One wheel moves the three claws that lock a space arm's foot to its fixture; 12 a year. Depths are behind the fixed plate that guides the claws. Angles run anticlockwise from one claw, seen from that plate.

Each claw has a 10 mm roller, at 0.3 to 5.7 mm depth and 120° apart. Locked, it stands 34 mm from the axis; open, 24 mm. The wheel must push hardest within 2 mm of the locked place, to either side, and may run 3 mm beyond if no fixture is there. Opening should take under a quarter turn.

A pinion of 18 teeth, module 1, drives it with 4 N m at 55 mm centre distance. The wheel turns on a 20 × 32 × 7 bearing at 1.5 to 8.5 mm depth. Two sensors with 1.5 mm range look at its back from 10.1 mm depth, at 34 mm radius and 150°, and at 27 mm and 195°. They must report locked and open. Greased; vacuum later.

The centre distance gives 92 teeth, and with 93% efficiency 4 × 92 / 18 × 0.93 = 19 N m at the wheel.

Three grooves, 10.2 mm wide and 5.5 mm deep, guide the rollers. Near the locked place they rise 1 mm in 12°, which turns 19 N m into 19 / (3 × 4.77 mm) = 1.3 kN a claw, before friction. The rest of the stroke is steeper, so opening takes 74°.

On 5 mm of groove wall the roller presses with roughly 1,500 MPa. Soft steel would dent, so the wheel is 42CrMo4, hardened after milling and hobbing. Radii of 0.5 mm at the groove's foot guard against quench cracks. The inner corner of the bearing's seat could crack too if it were sharp, so it has a radius of 0.2 mm, which clears the bearing's own 0.3 mm. The grooves leave 2.5 mm to the tooth roots and 2.8 mm to the bearing's seat.

On the back, lands 2 mm high pass the sensors at 0.6 mm; elsewhere the gap is 2.6 mm, out of their range. The locked land is an arc, so it reports the whole clamping zone.

CAD program (build123d, mm):

```python
"""Cam wheel, as it stands when locked. The back of the claws' plate is z = 135, and depths run toward -z; one claw is on +x."""

import math
from build123d import *

GRIP = 0.005                      # on the radius of the bearing's seat
LEAD = 0.5                        # lead-in chamfer
CLAW_ANGLES = (0, 120, 240)
CLAW_STROKE = 10
CLAW_PIN_AT = 34
CAM_TURN, CAM_RISE, TAKE_UP, OVERRUN = 74, 1 / 12, 2, 3      # degrees from open to locked, mm a degree, mm, mm
ROLLER_D = 10
GROOVE_PLAY = 0.2
GROOVE_DEPTH = 5.5
CAM_ROOT = 0.5                    # at the foot of grooves and lands, against cracks in the quench
SEAT_ROOT = 0.2                   # in the inner corner of the bearing's seat, likewise; it clears the bearing's own 0.3
MODULE = 1
WHEEL_TEETH = 92
BACKLASH = 0.06
WHEEL_Z = (127.5, 134.5)
WHEEL_HUB_R = 19
WHEEL_BEARING = (20, 32, 7)
WHEEL_BEARING_Z = 126.5
SENSORS = {"locked": (34, 150), "open": (27, 195), "seated": (73, 42)}      # radius and angle; M5; "seated" looks past the wheel at the fixture
LAND_W = 6
LAND_Z = 125.5
CUT = Mode.SUBTRACT


def polar(r, angle):
    return r * math.cos(math.radians(angle)), r * math.sin(math.radians(angle))


def chamfered(corners):
    """The points (r, z) of a half section; a corner's third number is its chamfer."""
    points = []
    for before, corner, after in zip(corners[-1:] + corners[:-1], corners, corners[1:] + corners[:1]):
        if len(corner) == 2:
            points.append(corner)
            continue
        for other in (before, after):
            share = corner[2] / math.dist(corner[:2], other[:2])
            points.append((corner[0] + share * (other[0] - corner[0]), corner[1] + share * (other[1] - corner[1])))
    return points


def outline(corners, plane=Plane.XY):
    """A face through corners; a corner's third number is its fillet."""
    face = Face(Wire.make_polygon([corner[:2] for corner in corners]))
    for corner in corners:
        if len(corner) == 3:
            face = face.fillet_2d(corner[2], [face.vertices().sort_by_distance((*corner[:2], 0))[0]])
    return plane * face


def half_section(corners, roots=None):
    """Roots gives the radius of each corner (r, z) that is rounded."""
    return outline([(*spot, roots[spot]) if spot in (roots or {}) else spot for spot in chamfered(corners)], Plane.XZ)


def gear_outline(teeth):
    """Involute teeth of 20 degrees, one of them on +x."""
    pitch = MODULE * teeth / 2
    base, root, tip = pitch * math.cos(math.radians(20)), pitch - 1.25 * MODULE, pitch + MODULE
    involute = lambda r: math.degrees(math.tan(a := math.acos(min(base / r, 1))) - a)
    half = lambda r: 90 / teeth - math.degrees(BACKLASH / 2 / pitch) + involute(pitch) - involute(r)
    radii, edges = (root, (max(base, root) + tip) / 2 - 0.2, tip), []
    for k in range(teeth):
        at = 360 * k / teeth
        rise, fall = ([polar(r, at + side * half(r)) for r in radii] for side in (-1, 1))
        edges += [Edge.make_three_point_arc(*rise), Edge.make_three_point_arc(rise[2], polar(tip, at), fall[2]), Edge.make_three_point_arc(*fall[::-1]),
                  Edge.make_line(fall[0], polar(root, at + 360 / teeth - half(root)))]
    return Face(Wire(edges))


WHEEL_BEARING_TOP = WHEEL_BEARING_Z + WHEEL_BEARING[2]
WHEEL_R = MODULE * (WHEEL_TEETH / 2 + 1)
WHEEL_BLANK = [(WHEEL_BEARING[1] / 2 - GRIP, LAND_Z, LEAD), (WHEEL_R, LAND_Z), (WHEEL_R, WHEEL_Z[1]), (14.5, WHEEL_Z[1]), (14.5, WHEEL_BEARING_TOP), (WHEEL_BEARING[1] / 2 - GRIP, WHEEL_BEARING_TOP)]
WHEEL_ROOTS = {(WHEEL_BEARING[1] / 2 - GRIP, WHEEL_BEARING_TOP): SEAT_ROOT}
GROOVE_FLOOR = WHEEL_Z[1] - GROOVE_DEPTH


def cam_groove():
    """Two arcs, the slow and the fast part of the stroke. The roller bears on the inner wall."""
    at = lambda stroke, angle: polar(CLAW_PIN_AT + GROOVE_PLAY / 2 + stroke, angle)
    with BuildLine() as path:
        slow = ThreePointArc(*[at(stroke, -stroke / CAM_RISE) for stroke in (OVERRUN, 0, -TAKE_UP)])
        TangentArc(slow @ 1, at(-CLAW_STROKE - GROOVE_PLAY, CAM_TURN), tangent=slow % 1)
    with BuildSketch() as groove:
        SlotArc(path.wire(), ROLLER_D + GROOVE_PLAY)
    return groove.sketch


def wheel_lands():
    """What stands on the wheel's back: its hub, a land that is under its sensor only within the take-up, and one for the open latch."""
    (locked_r, locked), (open_r, opened), half = SENSORS["locked"], SENSORS["open"], TAKE_UP / CAM_RISE - 3
    with BuildSketch() as lands:
        Circle(WHEEL_HUB_R)
        SlotArc(Edge.make_circle(locked_r, start_angle=locked - half, end_angle=locked + half), LAND_W)
        with Locations(polar(open_r, opened + CAM_TURN + 2)):
            Circle(LAND_W / 2)
    return lands.sketch


with BuildPart() as groove:
    extrude(Pos(0, 0, GROOVE_FLOOR) * cam_groove(), GROOVE_DEPTH, dir=(0, 0, 1))
    fillet(groove.edges().group_by(Axis.Z)[0], CAM_ROOT)
with BuildPart() as wheel:
    extrude(Plane.XY.offset(WHEEL_Z[0]) * gear_outline(WHEEL_TEETH), WHEEL_Z[1] - WHEEL_Z[0], dir=(0, 0, 1))
    extrude(Plane.XY.offset(LAND_Z) * wheel_lands(), WHEEL_Z[0] - LAND_Z, dir=(0, 0, 1))
    back = wheel.faces().filter_by(Plane.XY).filter_by_position(Axis.Z, WHEEL_Z[0] - 0.1, WHEEL_Z[0] + 0.1)[0]
    fillet(back.inner_wires().edges(), CAM_ROOT)
    revolve(half_section([(r + 1, *rest) if r == WHEEL_R else (r, *rest) for r, *rest in WHEEL_BLANK], WHEEL_ROOTS), Axis.Z, mode=Mode.INTERSECT)
    with PolarLocations(0, len(CLAW_ANGLES)):
        add(groove.part, mode=CUT)

result = wheel.part
```
